A toothed belt turns the lever that opens a robot's locker door. We need the pulley that hangs under that lever and turns with it.

Heights are measured down from the lever's underside.

- Belt: HTD 3M, 9 mm wide, its middle 6.2 mm down. The servo's pulley has 30 teeth and no flanges; it gives 1 N m, and the lever needs 1.5.
- The fixed pivot has a 12 mm collar, which ends 1 mm down. On it lies a bush flange, 15 mm across and 1 mm thick.
- A fixed plate lies 12.5 mm down.
- The lever has three 3.4 mm holes on a 12 mm radius; screws are 2.9 x 13 mm tapping screws, through 6 mm of steel.
- A lock bolt slides just above the lever's underside, to 17.5 mm from the pivot. Nothing may touch it.
- 800 a year, indoors.

The torque ratio asks for 45 teeth. The other pulley cannot guide the belt, so this one needs a flange on each side. Sintered PA12 gives teeth and both flanges in one piece, without a tool; a moulded one would need a split mould.

Height is tight. Two 1 mm flanges round a 9.6 mm track, with a raised hub, make 12 mm, which leaves 0.5 mm over the plate. The upper flange stays 0.4 mm below the lever and so below the bolt. Only the hub touches the lever, and at 33 mm across it ends 1 mm short of the bolt's tip.

The bore is 13 mm round the fixed collar and opens to 16 mm at the top for the bush's flange. The 2.9 mm screws let the pulley sit 0.25 mm off centre in the lever's 3.4 mm holes, so a 12.4 mm bore, with 0.2 mm all round the collar, could rub. At 13 mm there is 0.5 mm all round, of which at least 0.25 mm is left. Three 2.3 mm pilot holes take the tapping screws, which bite 7 mm deep. The torque puts 1.5 N m / (3 x 12 mm) = 42 N on each. The belt's pull, at least 1.5 N m / 21.5 mm = 70 N, adds 23 N, so one screw can carry 65 N, and somewhat more with the belt's pretension. Over 2.9 x 7 mm, 65 N presses on the PA12 with 3.2 N/mm2, which is little.

The part in CadQuery (millimetres):

```python
"""Link pulley. Z points up: the teeth begin on z = 0, and the lever's underside lies on z = 11.
PLATE_IN, LINK_Z and BELT_Z are heights above the locker's middle."""

import math
import cadquery as cq

ROOM_H = 228
PLATE_IN = ROOM_H / 2
LINK_Z = 130.5
COLLAR_D = 12
LINK_HUB_D = 42
NOTCH = (6.6, 4)
HORN_H = 2
BELT_PITCH = 3
LARGE_TEETH = 45
BELT_PLD = 0.38
PULLEY_HUB = 6.5
PULLEY_FACE = 9.6
PULLEY_FLANGE = 1
PULLEY_SCREW_R = 12
CARRIER_T = 3
PILOT = 2.3  # for screws of 2.9 and 3 that form their own thread


def ring(pcd, count=4, start=45):
    return [(pcd / 2 * math.cos(a), pcd / 2 * math.sin(a)) for a in (math.radians(start + 360 * k / count) for k in range(count))]


PULLEY_SCREWS = ring(2 * PULLEY_SCREW_R, 3, 0)


def pulley_r(teeth):
    return teeth * BELT_PITCH / (2 * math.pi) - BELT_PLD


BELT_Z = PLATE_IN - CARRIER_T + HORN_H + PULLEY_HUB  # where the teeth of a door's pulleys begin


def toothed_rim(teeth, flanged):
    """HTD 3M teeth. A servo's pulley has no flanges, so that the endless belt slides on."""
    rim = (
        cq.Workplane("XY")
        .circle(pulley_r(teeth))
        .extrude(PULLEY_FACE)
        .polarArray(pulley_r(teeth) + 0.15, 0, 360, teeth)
        .slot2D(1 + 1.9, 1.9)
        .cutBlind(PULLEY_FACE)
    )
    if flanged:
        for z in (-PULLEY_FLANGE, PULLEY_FACE):
            rim = rim.union(
                cq.Workplane("XY", origin=(0, 0, z)).circle(pulley_r(teeth) + 1.8).extrude(PULLEY_FLANGE)
            )
    return rim


top = cq.Workplane("XY", origin=(0, 0, PULLEY_FACE))
hub = top.circle((LINK_HUB_D - 2 * NOTCH[1] - 1) / 2).extrude(LINK_Z - BELT_Z - PULLEY_FACE)

# clear of the collar, even as far off centre as the screws allow
recess = cq.Workplane("XY", origin=(0, 0, PULLEY_FACE)).circle(16 / 2).extrude(20 - PULLEY_FACE)
bore = cq.Workplane("XY", origin=(0, 0, -5)).circle((COLLAR_D + 1) / 2).extrude(25)

screws = cq.Workplane("XY", origin=(0, 0, -5)).pushPoints(PULLEY_SCREWS).circle(PILOT / 2).extrude(25)

result = toothed_rim(LARGE_TEETH, True).union(hub).cut(bore).cut(recess).cut(screws)
```
